A soft suction cup needs a rigid, hollow connector to its holder, which has either a 3/8-18 NPT female port or a male 1/4-18 taper nipple; one piece must serve both, with a 1/4-18 NPSF thread for the nipple. From the cup's flat top, 18 mm across, a 10 mm bore goes down 15 mm to a rib 2.2 mm high with an 8.4 mm throat, sloped on top and flat below, and the work can rise to 22.8 mm below that top. The connector is pushed in by hand, seals in the bore against 70 kPa of vacuum, holds against a 58 N pull, and lets a worn cup be pulled off uncut. It is tightened through the cup with a 6 mm hexagon key at up to 10 N·m, passes air through at least 5 mm, and comes from bar of 20 mm at most. Yearly need: 50,000.

Putting one thread inside the other leaves very little wall, so I start there. The outer root is 14.55 mm across at the tip and the inner one 13.4 mm. Set half a pitch apart, they keep about 0.8 mm between them. I turn the piece from free-cutting brass C360 and cut both threads in one chucking, held by the plain shank. A nipple must still go in gently, with sealant.

The port is drilled 13.8 mm deep over a 1.2 mm floor, which makes the head 15 mm long.

On the 20 mm stem, a 10.5 mm land stretches the bore and seals. The 9.8 mm shank slides freely. An 8.7 mm groove takes the rib, and an 11 mm barb holds under it, its back edge rounded to 0.2 mm so that it doesn't cut the rib.

The broached hexagon, 6.1 mm across flats, carries both key and air. It ends above the groove, where 10 N·m would nearly double the shear stress.

The model, in CadQuery:

```python
"""Fitting. Turned brass. The shoulder that stops on the cup's neck lies on z = 0."""

import cadquery as cq
from math import atan, cos, degrees, radians, sin, tan

bore_depth = 15
rib_h = 2.2
pitch = 25.4 / 18
thread_angle = 60
thread_h = 1
root_flat = pitch / 2 - thread_h * tan(radians(thread_angle / 2))
vee_h = thread_h + 0.05  # the vee reaches just past the crests
vee_w = root_flat + 2 * vee_h * tan(radians(thread_angle / 2))
head_l = 15
pipe_d = 17.15
tip_pitch_d = 15.55
taper = 1 / 16
taper_angle = degrees(atan(taper / 2))
tip_major_d = tip_pitch_d + thread_h
cone_l = (pipe_d - tip_major_d) / taper
tip_d = 14.5
shoulder_d = 15
thread_turns = 12
port_pitch_d = 12.4
port_major_d = port_pitch_d + thread_h
port_drill_d = port_pitch_d - thread_h
mouth_d = 13.9
port_full_l = 11.9  # the standard's full thread, from where the countersink meets the pitch line
port_thread_l = (mouth_d - port_pitch_d) / 2 + port_full_l
port_turns = 9
port_drill_l = 13.8
drill_angle = 140
port_end_z = head_l - port_thread_l
thread_end_z = port_end_z - 2.5 * pitch
stem_l = 20
root_r = 0.8  # backs the port's floor, which carries the key's torque
land_d = 10.5  # the seal: it stretches the bore by a twentieth
land_l = 4.5
land_cone_l = 1.5
shank_d = 9.8  # slides freely in the bore
groove_d = 8.7  # the rib grips it
latch_play = 0.4  # above and below the rib, so that the barb is past it before the shoulder seats
shank_depth = bore_depth - latch_play
barb_depth = bore_depth + rib_h + latch_play
barb_d = 11
barb_land = 0.4
barb_r = 0.2  # the back edge doesn't cut the rib when a worn cup is pulled off
barb_angle = 25  # to the axis: it opens the rib and doesn't roll it
nose_d = barb_d - 2 * (stem_l - barb_depth - barb_land) * tan(radians(barb_angle))
nose_r = 0.3
key_af = 6
socket_af = key_af + 0.1
socket_drill_d = 6.2
key_bore_d = 7.1  # clears the key's corners
key_bore_l = 6.5
key_mouth_d = 7.7
socket_z = key_bore_l - stem_l
socket_top_z = head_l - port_drill_l


def polar(start, length, angle):
    return (start[0] + length * cos(radians(angle)), start[1] + length * sin(radians(angle)))


def meet(a, angle_a, b, angle_b):
    """Where the line through a at angle_a crosses the line through b at angle_b."""
    across = (b[0] - a[0]) * sin(radians(angle_b)) - (b[1] - a[1]) * cos(radians(angle_b))
    return polar(a, across / sin(radians(angle_b - angle_a)), angle_a)


def ring(body, d, z):
    """The body's round edge of diameter d at height z."""
    return body.edges("%CIRCLE").filter(
        lambda e: abs(e.radius() - d / 2) < 1e-3 and abs(e.Center().z - z) < 1e-3
    )


def drill_point(d):
    """Height of a drill's cone across the diameter d."""
    return d / 2 / tan(radians(drill_angle / 2))


def root_d(z):
    """Root diameter of the taper thread at z above the shoulder."""
    return tip_pitch_d - thread_h + (head_l - z) * taper


def thread_turn(r, z, inside=False, lean=0):
    """One turn of a thread's vee, rising from its root at radius r and height z, on a cone that leans in by lean."""
    rise = pitch / cos(radians(lean))  # along the cone's side
    path = cq.Wire.makeHelix(rise, rise, r, center=cq.Vector(0, 0, z), angle=-lean if lean else 360)
    crest_r = r - vee_h if inside else r + vee_h
    return (
        cq.Workplane("XZ")
        .polyline([
            (r, z - root_flat / 2), (crest_r, z - vee_w / 2),
            (crest_r, z + vee_w / 2), (r, z + root_flat / 2),
        ])
        .close()
        .sweep(path, isFrenet=True)
    )


head_outline = [
    (tip_d / 2, head_l),
    meet((tip_d / 2, head_l), -45, (tip_major_d / 2, head_l), 90 + taper_angle),
    (pipe_d / 2, head_l - cone_l),
    (pipe_d / 2, (pipe_d - shoulder_d) / 2),
    (shoulder_d / 2, 0),
]
stem_outline = [
    (land_d / 2, 0), (land_d / 2, -land_l),
    (shank_d / 2, -land_l - land_cone_l), (shank_d / 2, -shank_depth),
    (groove_d / 2, -shank_depth), (groove_d / 2, -barb_depth),
    (barb_d / 2, -barb_depth), (barb_d / 2, -barb_depth - barb_land), (nose_d / 2, -stem_l),
]

# Thread cone, stem and barb
fitting = (
    cq.Workplane("YZ")
    .polyline([(0, head_l), *head_outline, *stem_outline, (0, -stem_l)])
    .close()
    .revolve(360, (0, 0), (0, 1))
)
fitting = ring(fitting, land_d, 0).fillet(root_r)
fitting = ring(fitting, barb_d, -barb_depth).fillet(barb_r)
fitting = ring(fitting, nose_d, -stem_l).fillet(nose_r)

# Countersunk port, the socket's pilot hole, and the key's way in from the nose
port = (
    cq.Workplane("YZ")
    .polyline([
        (0, head_l), (mouth_d / 2, head_l), (port_drill_d / 2, head_l - (mouth_d - port_drill_d) / 2),
        (port_drill_d / 2, socket_top_z),
        (socket_drill_d / 2, socket_top_z - drill_point(port_drill_d - socket_drill_d)),
        (socket_drill_d / 2, socket_z + drill_point(key_bore_d - socket_drill_d)),
        (key_bore_d / 2, socket_z), (key_bore_d / 2, (key_mouth_d - key_bore_d) / 2 - stem_l),
        (key_mouth_d / 2, -stem_l), (0, -stem_l),
    ])
    .close()
    .revolve(360, (0, 0), (0, 1))
)
fitting = fitting.cut(port)

# Key socket, broached through
socket = (
    cq.Workplane("XY", origin=(0, 0, socket_z))
    .polygon(6, socket_af / cos(radians(30)))
    .extrude(socket_top_z - socket_z)
)
fitting = fitting.cut(socket)

# 3/8-18 NPT outside
for k in range(thread_turns):
    z = thread_end_z + k * pitch
    fitting = fitting.cut(thread_turn(root_d(z) / 2, z, lean=taper_angle))

# 1/4-18 NPSF inside
for k in range(port_turns):
    fitting = fitting.cut(thread_turn(port_major_d / 2, port_end_z + k * pitch, inside=True))

result = fitting
```
